- Encloses the two meshing rotors of an oil-injected air compressor; 400 a year.
- Datum: male rotor axis on the discharge face; z toward the inlet end, y up. Female axis at x 56.
- Rotors: 69.8 diameter, 105 long, starting at z 0.05. Sideways errors and heat total 0.095; the inlet end must keep 0.15 free.
- A bearing block on each end: eight M8 screws on radius 51 about the axes, at ±22° and ±65° from the outward line; two 6 mm dowels at 43.5°, on a diagonal: at the male side the dowel is above the axis on the discharge face, and below it on the inlet face.
- The blocks take their oil at y 0, x -50 (discharge end) and x -49 (inlet end), each through an M6 jet and a 6 x 2 O-ring that sit in this part. The inlet end's block also holds the axial inlet ports.
- Intake valve on top: face y 66, centre x 28, z 63; flange 76 square, throat 60, four M6 on 60 square.
- Stand below: face y -70, M10 at x -14 and 70, z 36 and 69.
- Oil enters by G3/8 at the male side, z 36, and also feeds both bearing blocks. Oil return G1/8 at the female side, z 36.
- 8 bar working, 10 relief; oil near 90 °C.

Tip clearance rules this part. A 70 mm bore over 69.8 mm rotors leaves 0.10 mm, just above the 0.095 mm of errors. So both bores and the dowel holes of both faces are cut in one set-up, on a table that turns the part end for end: each bearing block sets its own end of the rotors. The length of 105.3 mm leaves 0.25 mm at the inlet end.

I sand-cast it in grey iron: it is stiff, machines well, and 400 a year doesn't pay for a die. It lies in the mould, parted through both axes, with one core for the bores, the throat and the way to the inlet end.

The walls are 8 mm. At 10 bar the pull across the two bores is 1.0 x 126 / (2 x 8) = 8 MPa, before bending. The 14 mm flanges take the M8 threads and an O-ring groove inside the screws. A rib along the male side holds the oil gallery, drilled 5 mm from both ends, so no outside pipes feed the bearings.

The part in build123d (millimetres):

```python
"""Rotor housing."""

import math
from collections import namedtuple
from functools import cache
from build123d import *

UP, DOWN, LEFT, RIGHT, FRONT, REAR = (0, 0, 1), (0, 0, -1), (-1, 0, 0), (1, 0, 0), (0, -1, 0), (0, 1, 0)
BOTH = (-1, 1)
HOME = Location()
CUT = Mode.SUBTRACT
DRAFT, CAST_FILLET, DRILL_POINT = 1.5, 3, 140
GROOVE_WIDTH = 1.3
GROOVE_DEPTH = 0.75
G18 = (9.73, 0.907)
G14 = (13.16, 1.337)
G38 = (16.66, 1.337)
G12 = (20.96, 1.814)
G34 = (26.44, 1.814)
PORT_L = {G18: 8.5, G14: 12.5, G38: 12.5, G12: 14.5, G34: 16.5}  # full thread of an ISO 1179 port
COARSE = {2: 0.4, 3: 0.5, 4: 0.7, 5: 0.8, 6: 1, 8: 1.25, 10: 1.5}
ROTOR_D = 70
ROTOR_CENTRES = 56
HOUSING_L, HOUSING_R, FLANGE_R, FLANGE_T, FLANGE_BOLT_R, FLANGE_SEAL_R = 105.3, 43, 61, 14, 51, 40
MALE_BEARING, FEMALE_BEARING = (25, 52, 15), (20, 47, 14)  # bore, outside, width: ISO 15 series 02
INLET_PAD, INLET_PAD_Y, INLET_PAD_Z, INLET_BOLT, THROAT_D = 76, 66, 63, 30, 60
JET_X = -72
JET_Z = 36
SCAVENGE_X = 108
GALLERY_X = -50
DOWEL_D = 6
DOWEL_L = 16
DOWEL_ANGLE = 43.5
AIR_END_FOOT_Y, AIR_END_FOOT_X, AIR_END_FOOT_Z = -70, (-14, 70), (36, 69)


def at(origin=(0, 0, 0), z=UP, x=None):
    """A place: its origin, and the ways of its z and x axes."""
    return Plane(Vector(origin), x_dir=x or (RIGHT if abs(Vector(z).X) < 1e-9 else Vector(UP).cross(Vector(z))), z_dir=z).location


def spot(place, *point):
    return (place * Pos(*point)).position


def polar(radius, degrees):
    return radius * math.cos(math.radians(degrees)), radius * math.sin(math.radians(degrees))


def grid(xs, ys):
    return [(x, y) for x in xs for y in ys]


def rounded_path(points, radii, closed=False):
    """Lines from point to point, with an arc at each corner that has a radius."""
    points, corners = [Vector(p) for p in points], []
    for k, (p, radius) in enumerate(zip(points, radii)):
        if not radius:
            corners.append((p, None, p))
            continue
        back, on = (points[k - 1] - p).normalized(), (points[(k + 1) % len(points)] - p).normalized()
        half = math.acos(back.dot(on)) / 2
        leg = radius / math.tan(half)
        corners.append((p + back * leg, p + (back + on).normalized() * (radius / math.sin(half) - radius), p + on * leg))
    edges = []
    for k, (start, middle, end) in enumerate(corners):
        if middle is not None:
            edges.append(Edge.make_three_point_arc(start, middle, end))
        following = corners[(k + 1) % len(corners)][0]
        if (closed or k < len(corners) - 1) and (following - end).length > 1e-6:
            edges.append(Edge.make_line(end, following))
    return edges


def outline(points):
    """A closed outline in XY from (x, y) or (x, y, corner radius)."""
    return Wire(rounded_path([p[:2] for p in points], [p[2] if len(p) > 2 else 0 for p in points], closed=True))


def oblong(x, y, width, height, radius=0):
    return outline([(x + a * width / 2, y + b * height / 2, radius) for a, b in ((-1, -1), (1, -1), (1, 1), (-1, 1))])


def circle(x, y, d):
    return Wire.make_circle(d / 2, Plane((x, y, 0)))


def prism(wires, z0, z1, mode=Mode.ADD, place=HOME, pierced=()):
    """Extrudes one outline, or each of several, from z0 to z1."""
    add([place * Pos(0, 0, z0) * Solid.extrude(Face(w, list(pierced)), (0, 0, z1 - z0)) for w in (wires if isinstance(wires, list) else [wires])], mode=mode)


def block(x0, x1, y0, y1, z0, z1, mode=Mode.ADD, radius=0):
    prism(oblong((x0 + x1) / 2, (y0 + y1) / 2, abs(x1 - x0), abs(y1 - y0), radius), z0, z1, mode)


def bosses(d, starts, direction, length, mode=Mode.ADD):
    add([Solid.make_cylinder(d / 2, length, Plane(Vector(p), z_dir=direction)) for p in starts], mode=mode)


def round_bar(d, z0, z1, centres=((0, 0),), mode=Mode.ADD):
    bosses(d, [(x, y, min(z0, z1)) for x, y in centres], UP, abs(z1 - z0), mode)


def tapered(wires, z0, z1, mode=Mode.ADD, place=HOME, draft=DRAFT):
    """Extrudes outlines from z0 to z1, narrowing by a casting's draft."""
    faces = [Pos(0, 0, z0) * Face(w) for w in (wires if isinstance(wires, list) else [wires])]
    add([place * Solid.extrude_taper(f if f.normal_at().Z * (z1 - z0) > 0 else -f, (0, 0, z1 - z0), draft) for f in faces], mode=mode)


def blend(casting, radius=CAST_FILLET):
    """Fillets the corners that the last feature has made."""
    fillet(casting.edges(Select.NEW), radius)


def face_groove(shape, size, cord, z, sign):
    """An O-ring's groove in a face, on both sides of the outline shape(size)."""
    half = GROOVE_WIDTH * cord / 2
    prism(shape(size + half), z, z + sign * GROOVE_DEPTH * cord, CUT, pierced=[shape(size - half)])


Hole = namedtuple("Hole", "mouths along d depth end finish size length", defaults=(None, None, 0))


def drilled(d, depth, mouths, along, end="point"):
    """Holes at full diameter to a depth; they end in the drill's "point", "flat" or "through"."""
    return Hole([Vector(m) for m in mouths], Vector(along), d, depth, end)


def tapped(size, length, mouths, along, end="point", depth=None):
    d, pitch = size if isinstance(size, tuple) else (size, COARSE[size])
    return drilled(round(d - pitch + 0.01, 1), depth or length + 3 * pitch * (end != "through"), mouths, along, end)._replace(finish="tap", size=(d, pitch), length=length)


def pipe_port(size, mouths, along, depth=None):
    return tapped(size, PORT_L[size], mouths, along, depth=depth)


def reamed(d, length, mouths, along, end="point"):
    return drilled(round(d - 0.2, 1), length + 1.5 * (end != "through"), mouths, along, end)._replace(finish="ream", size=(d, 0), length=length)


def level(z, centres=((0, 0),)):
    return [(x, y, z) for x, y in centres]


def drill(table):
    for hole in table:
        r, point = hole.d / 2, hole.d / 2 / math.tan(math.radians(DRILL_POINT / 2)) * (hole.end == "point")
        wall = [(hole.size[0] / 2, 0), (hole.size[0] / 2, hole.length)] if hole.finish else []
        wall += [(r, hole.length), (r, hole.depth)] * (hole.depth > hole.length)
        cutter = Solid.revolve(Plane.XZ * Face(outline([(0, 0), *wall, (0, hole.depth + point)])), 360, Axis.Z)
        add([Plane(mouth, z_dir=hole.along).location * cutter for mouth in hole.mouths], mode=CUT)


MESH_X = ROTOR_CENTRES / 2
ROTOR_AXES = [(0, MALE_BEARING), (ROTOR_CENTRES, FEMALE_BEARING)]
DOWELS = {face: [(MESH_X + s * (MESH_X + x), s * y) for s in BOTH for x, y in [polar(FLANGE_BOLT_R, side * DOWEL_ANGLE)]] for face, side in zip((0, HOUSING_L), BOTH)}
FLANGE_BOLTS = [(MESH_X + s * (MESH_X + x), s * y) for s in BOTH for x, y in (polar(FLANGE_BOLT_R, a) for a in (-65, -22, 22, 65))]
INLET_FACE = at((MESH_X, INLET_PAD_Y, INLET_PAD_Z), REAR)
INTAKE_BOLTS = grid((-INLET_BOLT, INLET_BOLT), (-INLET_BOLT, INLET_BOLT))
GALLERY = [(GALLERY_X, 0)]
RIB_X = -FLANGE_R + 3.5


def round_both(radius):
    """An outline round both rotor axes."""
    return oblong(MESH_X, 0, ROTOR_CENTRES + 2 * radius, 2 * radius, radius)


def loop(section, centres):
    """Carries an (r, z) section round two axes: here the body with its flanges."""
    top = Rot(0, 0, 90) * (Plane.XZ * section)
    half = [Solid.revolve(top, 180, Axis.Z), Solid.extrude(top, (centres, 0, 0))]
    add(half + [Pos(centres, 0) * Rot(0, 0, 180) * s for s in half])


HOUSING_HOLES = [
    *[hole for z, along in ((0, UP), (HOUSING_L, DOWN)) for hole in (
        tapped(8, FLANGE_T, level(z, FLANGE_BOLTS), along, "through"), reamed(DOWEL_D, DOWEL_L / 2, level(z, DOWELS[z]), along),
        drilled(5, HOUSING_L / 2 + 1, level(z, GALLERY), along), drilled(10.2, 2 * GROOVE_DEPTH, level(z, GALLERY), along, "flat"), tapped(6, 10, level(z, GALLERY), along))],
    tapped(6, 14, [spot(INLET_FACE, x, y, 0) for x, y in INTAKE_BOLTS], FRONT),
    tapped(10, 18, [(x, AIR_END_FOOT_Y, z) for x, z in grid(AIR_END_FOOT_X, AIR_END_FOOT_Z)], REAR),
    pipe_port(G38, [(JET_X, 0, JET_Z)], RIGHT), drilled(8, GALLERY_X + 3 - JET_X, [(JET_X, 0, JET_Z)], RIGHT), drilled(3.3, 0.5 - ROTOR_D / 2 - JET_X, [(JET_X, 0, JET_Z)], RIGHT),
    pipe_port(G18, [(SCAVENGE_X, 0, JET_Z)], LEFT), drilled(3.3, 18, [(SCAVENGE_X, 0, JET_Z)], LEFT)]


@cache
def rotor_housing_casting():
    """It parts in the plane of both axes."""
    flange = [(0, 0), (FLANGE_R, 0), (FLANGE_R, FLANGE_T - 1), (HOUSING_R, FLANGE_T, 3.5)]
    with BuildPart() as casting:
        loop(Face(outline(flange + [(r, HOUSING_L - z, *corner) for r, z, *corner in flange[::-1]])), ROTOR_CENTRES)
        prism(oblong(RIB_X / 2, 0, -RIB_X, 15, 7.5), FLANGE_T / 2, HOUSING_L - FLANGE_T / 2)  # holds the oil gallery
        blend(casting)
        tapered(oblong(0, 0, INLET_PAD + 2, INLET_PAD + 2, 9), -36, 0, place=INLET_FACE)
        blend(casting)
        tapered([oblong(x, sum(AIR_END_FOOT_Z) / 2, 26, 56, 10) for x in AIR_END_FOOT_X], 25, -AIR_END_FOOT_Y, place=Plane.XZ.location)
        blend(casting)
        bosses(18, [(SCAVENGE_X, 0, JET_Z)], LEFT, 15)
        blend(casting)
        bosses(26, [(JET_X, 0, JET_Z)], RIGHT, 36)
        blend(casting)
    return casting.part


def inlet_way(end, mode):
    block(MESH_X - 22, MESH_X + 22, 12, 34, INLET_PAD_Z, end, mode, 4)


def rotor_chamber(bore, mode):
    """Both bores, the inlet throat and its way to the axial ports: one core."""
    for x, _ in ROTOR_AXES:
        round_bar(bore, 0, HOUSING_L, [(x, 0)], mode)
    prism(circle(0, 0, THROAT_D), 12 - INLET_PAD_Y, 0, mode, INLET_FACE)
    inlet_way(HOUSING_L, mode)


with BuildPart() as housing:
    add(rotor_housing_casting())
    rotor_chamber(ROTOR_D, CUT)
    drill(HOUSING_HOLES)
    for z, sign in ((0, 1), (HOUSING_L, -1)):
        face_groove(round_both, FLANGE_SEAL_R, 2.5, z, sign)

result = housing.part
```
